On a turning table, a pair of these plates holds the upper pin of an air cylinder that shuts a bucket. Heights count from the table's top, distances from its axis. The pin is 8 mm thick, 183 mm out and 189 mm up. The cylinder pushes it upward with 563 N, leaning outward by about 4 degrees with the bucket shut and inward by about 8 with it wide open, and the pair shares this. A block on the table, 80 to 131 mm out and 32 mm high, has M6 threads for each plate, 90 and 120 mm out and 23 mm up. From 150 mm up, fixed parts fill the space out to 160 mm, and nothing may pass 220 mm. Sewage splashes everything. Four per machine, 400 a year.

The pin has to stand outside the fixed parts while the screws are well inside them, so the plate leans outward first and then rises upright. Above 150 mm its inner edge is at about 169 mm, which lets the table turn all round. The outer edge stays at 195 mm.

Each plate takes 281 N. At the foot of the sloping limb the push acts about 36 mm off centre with the bucket shut, but 67 mm with it wide open, which makes 19 N m. The limb is 26 mm wide and 4.76 mm thick, so the bending stress is about 35 MPa, low for 5052 aluminium and with room for knocks against a wall. Radii of 30 and 60 mm ease the bends.

A flat shape with three holes suits the laser: 8.4 mm for the pin and two of 6.6 mm for the screws. The plate is then tumbled and powder coated.

CAD program (FreeCAD, mm):

```python
"""Anchor plate. Drawn with x outward from the table's axis and y up; the table's top is at y = 522."""

import math
import FreeCAD as App
import Part
from FreeCAD import Vector


def grid(xs, ys):
    return [Vector(x, y, 0) for x in xs for y in ys]


PLATE = 4.76
M6_CLEAR = 6.6
PIN_8 = dict(d=8, hole=8.4, bush=10, head=12.5, groove=6, clip=12, t=0.7)
PIN_HOLE = PIN_8["hole"]
BUCKET_CYLINDER = dict(bore=32, rod=12, stroke=100, d=38, length=166, closed=235, eye=38.2, port=45, pins=(PIN_8, PIN_8), sensor=35)
BUCKET_SPARE = 3  # stroke that is left when the lips meet: it takes up the pins' play of 0.7, and the cylinders press the halves together
BUCKET_OUT = BUCKET_CYLINDER["closed"] + BUCKET_CYLINDER["stroke"] - BUCKET_SPARE
TURRET_Z = 522
BUCKET_HINGE, BUCKET_FLARE = Vector(70, 497, 0), 6.5
BUCKET_LUG, BUCKET_ANCHOR_X = Vector(75, -126, 0), 183  # the anchor is 24 further out than the shut bucket's eye, so that the turret turns all round
BUCKET_EYE = BUCKET_HINGE + App.Rotation(Vector(0, 0, 1), BUCKET_FLARE).multVec(BUCKET_LUG)
BUCKET_ANCHOR = Vector(BUCKET_ANCHOR_X, BUCKET_EYE.y + math.sqrt(BUCKET_OUT ** 2 - (BUCKET_ANCHOR_X - BUCKET_EYE.x) ** 2), 0)
ANCHOR_BLOCK = {"type": "rect", "w": 50.8, "h": 31.75}
ANCHOR_START = 80
ANCHOR_SCREWS, ANCHOR_SCREW_Z = (ANCHOR_START + 10, ANCHOR_START + 40), TURRET_Z + 23


def rounded(points, radii):
    """Lines through points, each corner rounded by its radius."""
    corners, edges = [], []
    for k, (point, radius) in enumerate(zip(points, radii)):
        if radius:
            a, b = ((points[i % len(points)] - point).normalize() for i in (k - 1, k + 1))
            half = a.getAngle(b) / 2
            reach = radius / math.tan(half)
            corners.append([point + a * reach, point + (a + b).normalize() * (radius / math.sin(half) - radius), point + b * reach])
        else:
            corners.append([point])
    for corner, following in zip(corners, corners[1:] + corners[:1]):
        if len(corner) > 1:
            edges.append(Part.Arc(*corner).toShape())
        if (following[0] - corner[-1]).Length > 1e-6:
            edges.append(Part.LineSegment(corner[-1], following[0]).toShape())
    return Part.Wire(edges)


def poly(*corners):
    """A face with corners (x, y), or (x, y, radius)."""
    return Part.Face(rounded([Vector(c[0], c[1], 0) for c in corners], [c[2] if len(c) > 2 else 0 for c in corners]))


def plate(outline, thickness, *bores):
    """A flat piece; each bore is (spots, diameter)."""
    part = outline.extrude(Vector(0, 0, thickness))
    for spots, d in bores:
        for spot in spots:
            part = part.cut(Part.makeCylinder(d / 2, thickness, spot))
    return part


x, y, outer = BUCKET_ANCHOR.x, BUCKET_ANCHOR.y, ANCHOR_START + ANCHOR_BLOCK["w"]
outline = poly((ANCHOR_START, TURRET_Z), (outer, TURRET_Z), (x + 12, 640, 60), (x + 12, y + 12, 11), (x - 12, y + 12, 11), (x - 15, 650, 60), (125, 565, 30), (ANCHOR_START, 554, 4))

result = plate(outline, PLATE, ([BUCKET_ANCHOR], PIN_HOLE), (grid(ANCHOR_SCREWS, (ANCHOR_SCREW_Z,)), M6_CLEAR))
Part.show(result)
```
